We need the lid over the middle bay of a pallet shuttle, where the battery and electrics are. Fitters take it off often, and it keeps out splinters and dust.

The opening between the neighbouring covers is 857 x 641, and the lid should lie flush with their tops, 3 mm above the frame. From the opening's centre, ledges under both short edges have M4 threads at x = ±420, y = ±135 and ±274. Two frame webs, 8 mm thick, support it across the bay at x = −232 and 138, but only from y = −275 upward, 45 mm short of one long edge. Nothing carries the long edges themselves, which have 6 mm of room under them. Between the webs, a few screw heads come up to 1.8 mm under the frame's top, none more than 66 mm from a web or less than 85 mm from a long edge; all else there lies at least 4 mm under it. A fitter may lean on it with 300 N. Nothing may stand up where film or straps can catch, and the gap round it is too narrow for fingers. 300 a year.

A flat sheet does this job: 3 mm DC01, laser cut to 856 x 640 for a 0.5 mm gap all round, and powder coated. The thickness matches the neighbours' tops.

The longest free span is 362 mm, between the webs. If 300 N at its middle spreads over a strip as wide as the span, the stress is 300 × 362/4 / (362 × 3²/6) = 50 MPa. The sag is about 1.8 mm at the middle, where there are 4 mm of room, and about half that over the screw heads. The long edges are free, so a load there has only half the strip: 300 × 362/4 / (181 × 3²/6) = 100 MPa, still under DC01's yield of at least 140, and about 3.6 mm of sag. Where the webs stop short, the 45 mm overhang adds less than 1 mm, which the 6 mm of room allows. About a third of this sag reaches the nearest screw heads, some 1.5 mm against their 1.8. Stiffening folds would cost height that isn't there.

Eight countersunk M4 holes along the short edges keep the heads flush. Two notches, 20 wide and 5 deep, in one long edge at x = ±200 let two hooks lift the lid once the screws are out.

CAD program (build123d, mm):

```python
"""Deck cover."""

from build123d import *

DECK_X = 428
DECK_Y = 320
SKIN_T = 3
DECK_SCREW_X = 420
DECK_SCREW_YS = (135, 274)
DECK_NOTCH, DECK_NOTCH_X = (20, 5), 200  # two hooks lift the deck's near edge here
CLEAR = {3: 3.4, 4: 4.5, 5: 5.5, 6: 6.6, 8: 9, 10: 11}
SINK = 2.24  # ISO 10642 head over thread diameter
SIDES = (-1, 1)


def corners(width, height, x=0, y=0):
    return [(x + i * width / 2, y + j * height / 2) for i in SIDES for j in SIDES]


def sunk_hole(d):
    CounterSinkHole(CLEAR[d] / 2, SINK * d / 2, counter_sink_angle=90)


DECK_HOLES = [p for y in DECK_SCREW_YS for p in corners(2 * DECK_SCREW_X, 2 * y)]

with BuildPart() as cover:
    with BuildSketch():
        RectangleRounded(2 * DECK_X, 2 * DECK_Y, 2)
        with Locations(*[(s * DECK_NOTCH_X, -DECK_Y) for s in SIDES]):
            RectangleRounded(DECK_NOTCH[0], 2 * DECK_NOTCH[1], 2, mode=Mode.SUBTRACT)
    extrude(amount=SKIN_T)
    with Locations(*[(x, y, SKIN_T) for x, y in DECK_HOLES]):
        sunk_hole(4)

result = cover.part
```
